- The fixed axle of a drone's blade-contact head. Two wheels and a roller turn on it; it does not turn itself.
- Datum: its middle.
- Held by two split clamps, bore 22 mm, 8 mm wide, centred at ±160 mm.
- The roller's bearing sleeves, bore 22.2 mm, slide on between the clamps from one end.
- End fittings plug 35 mm into the axle and are made to suit its bore. Their collars start at ±597 mm, and the wheels' centres lie at ±635 mm.
- Load: 200 N on one wheel, square to the axle, without lasting bend.
- Every gram counts, as it sits at the nose.
- Rain; 12 a year.

Clamps and sleeves ask for a plain 22 mm tube, and the end fittings set its length at 1,194 mm. Wall and alloy are left to choose.

The bending peaks at a clamp's outer face, 164 mm from the middle: 200 N × 471 mm = 94 N m.

| Tube | Stress | Yield | Mass |
|---|---|---|---|
| 6061, 1 mm wall | 284 MPa | 276 MPa | 0.21 kg |
| 6061, 1.5 mm wall | 203 MPa | 276 MPa | 0.31 kg |
| **7075, 1 mm wall** | 284 MPa | about 500 MPa | 0.22 kg |

The first bends for good. The third has more in hand than the second and saves 90 g at the nose, so I take 7075-T6.

It is sawn from drawn tube and anodised. There are no holes: the clamps grip by friction, the ends are bonded, and nothing weakens the tube where it is stressed most.

CAD program (build123d, mm):

```python
"""Axle, along z. The origin is at one end; the brief's datum, the middle, lies at z = 597."""

from build123d import *

TUBE = 22
TUBE_WALL = 1
WHEEL_W = 56
WHEEL_Y = 635
WHEEL_FLANGE = 2
STUB_COLLAR = 5
STUB_SHOULDER = 3
AXLE_HALF = WHEEL_Y - WHEEL_W / 2 - WHEEL_FLANGE - STUB_SHOULDER - STUB_COLLAR
diameter = TUBE
wall = TUBE_WALL
length = 2 * AXLE_HALF

with BuildPart() as length_of_tube:
    with BuildSketch():
        Circle(diameter / 2)
        Circle(diameter / 2 - wall, mode=Mode.SUBTRACT)
    extrude(amount=length)

result = length_of_tube.part
```
